- Holds one M18 × 1 barrel photo sensor, 70 g, which watches the path ahead of a travelling machine.
- Datum: the sensor's axis. The supporting edge runs 28 mm to one side of it, and the sensor looks square to the holder's face.
- Two places: the end of a channel with a 6 mm web, 70 mm high, whose top is 11 mm above the axis.
- One place: the edge of a 20 mm plate that runs 47 mm past the axis one way and much further the other.
- The sensor's lock nut is 24 mm across flats and needs a flat face.
- Starts and stops at 0.4 m/s²; indoors.
- Yearly need: 36.

With a 70 g sensor, strength is no issue; the holder has to give a square thread and a weldable edge at all three places. One flat S235 blank, laser-cut and tapped, does both.

It is 10 mm thick, so the M18 × 1 thread has ten turns and the sensor stands square without a second nut. The hole sits 28 mm from the welded edge. The lock nut reaches 14 mm from the axis at its corners, which leaves 14 mm for the weld.

The blank measures 80 × 105 mm, with the hole 42 mm from one end. On the channel, 53 mm of its edge meets the web. On the plate, the whole 105 mm does.

The part in build123d (millimetres):

```python
"""Sensor ear. Tapped M18 x 1 for a barrel sensor."""

from build123d import *

EAR_W = 80
EAR_H = 105
EAR_T = 10
EAR_HOLE = (28, 42)


def both(size, middle=0):
    return middle - size / 2, middle + size / 2


def block(xs, ys, zs, mode=Mode.ADD):
    with Locations([tuple(sum(v) / 2 for v in (xs, ys, zs))]):
        Box(*(abs(v[1] - v[0]) for v in (xs, ys, zs)), mode=mode)


def through(d, points=((0, 0),)):
    with Locations(list(points)):
        Hole(d / 2)


with BuildPart() as p:
    block((-EAR_HOLE[0], EAR_W - EAR_HOLE[0]), (-EAR_HOLE[1], EAR_H - EAR_HOLE[1]), both(EAR_T))
    through(18)

result = p.part
```
